Air for a chiller's condenser enters through a front cover that users pull off without tools to wash the filter behind it. About the cover's middle, four cones, 17 mm across at the foot and 13 mm long, stand on a flange 15 mm behind the front plane at (±81, −140.5) and (±81, 143.5) to guide and carry it, and two 10 N magnets at (0, −140.5) and (0, 143.5) end 1 mm behind that plane. The filter's face lies 12.5 mm behind the plane, its finger grip reaches 9 mm further forward at (35, 141.5), and a fixed fascia begins at +154; the fan's bore is 172 mm, splashes must run off outward, and 1,500 covers are needed each year.

Magnets need steel, so the cover is 1 mm DC01, laser-cut, folded and powder-coated. It is a tray of 182 × 306 mm with 15 mm flanges. Inside, it clears the cones by 0.5 mm at each side, and its upper flange rests on the upper two.

Eleven slats are cut on three sides and bent in by 55° about their lower edges. Water that lands on them runs outward. The slots are 14 mm high and 1,594 mm long together, so they open 22,300 mm² in the face. Over the slats the gap narrows to about 10 mm, or 16,000 mm², which is some 70% of the fan's 23,200 mm². The slats reach about 10.4 mm behind the front plane, 2 mm short of the filter. Above the top slot the sheet stays closed, which leaves room for the filter's grip.

Slits of 1.2 mm free the slats' ends for bending. A notch 100 mm wide in the lower flange gives the fingers a hold against the magnets' 20 N.

CAD program (CadQuery, mm):

```python
"""Louvre panel."""

import math

import cadquery as cq

FLOOR = 50
SPLIT = 356
SKIN = 1
RECESS = 15
LOUVRE_WIDTH, LOUVRE_Z = 182, (FLOOR + SPLIT - 1) / 2
SLATS, SLAT_PITCH, SLAT_TOP, SLAT_LONGEST, SLAT_STEP = 11, 22.5, 311.5, 154, 4
SLOT_HEIGHT, SLAT_LEG, SLAT_ANGLE, SLIT = 14, 11, 55, 1.2
FINGER_NOTCH = (100, 10.5)


def flange(length, leg, t=SKIN, angle=90):
    """A bend and its leg, rising from an edge that lies along x."""

    def bend(radius, turn):
        a = math.radians(turn)
        return radius * math.sin(a), 2 * t - radius * math.cos(a)

    return (
        cq.Workplane("YZ")
        .moveTo(0, 0)
        .threePointArc(bend(2 * t, angle / 2), bend(2 * t, angle))
        .polarLine(leg, angle)
        .polarLine(t, angle + 90)
        .polarLine(leg, angle + 180)
        .threePointArc(bend(t, angle / 2), (0, t))
        .close()
        .extrude(length / 2, both=True)
    )


def tray(w, d, h, t=SKIN, sides=(0, 90, 180, 270)):
    part = cq.Workplane("XY").box(w - 4 * t, d - 4 * t, t, centered=(True, True, False))
    for turn in sides:
        length, reach = (d, w) if turn % 180 else (w, d)
        side = flange(length - 4 * t, h - 2 * t, t).translate((0, reach / 2 - 2 * t, 0))
        part = part.union(side.rotate((0, 0, 0), (0, 0, 1), turn))
    return part


panel = tray(LOUVRE_WIDTH, SPLIT - FLOOR, RECESS)

# for the fingers, from below
panel = panel.cut(
    cq.Workplane("XY", origin=(0, (FLOOR - SPLIT) / 2, RECESS - FINGER_NOTCH[1]))
    .box(FINGER_NOTCH[0], 4 * SKIN, FINGER_NOTCH[1], centered=(True, True, False))
)

for k in range(SLATS):  # each slat is cut on three sides and bent inward about its lower edge
    length = SLAT_LONGEST - SLAT_STEP * min(k, SLATS - 1 - k)
    root = SLAT_TOP - SLOT_HEIGHT - k * SLAT_PITCH - LOUVRE_Z
    slot = cq.Workplane("XY", origin=(0, root + SLOT_HEIGHT / 2, 0)).box(length, SLOT_HEIGHT, 2 * SKIN)
    slat = flange(length - 2 * SLIT, SLAT_LEG, angle=SLAT_ANGLE).translate((0, root, 0))
    panel = panel.cut(slot).union(slat)

result = panel
```
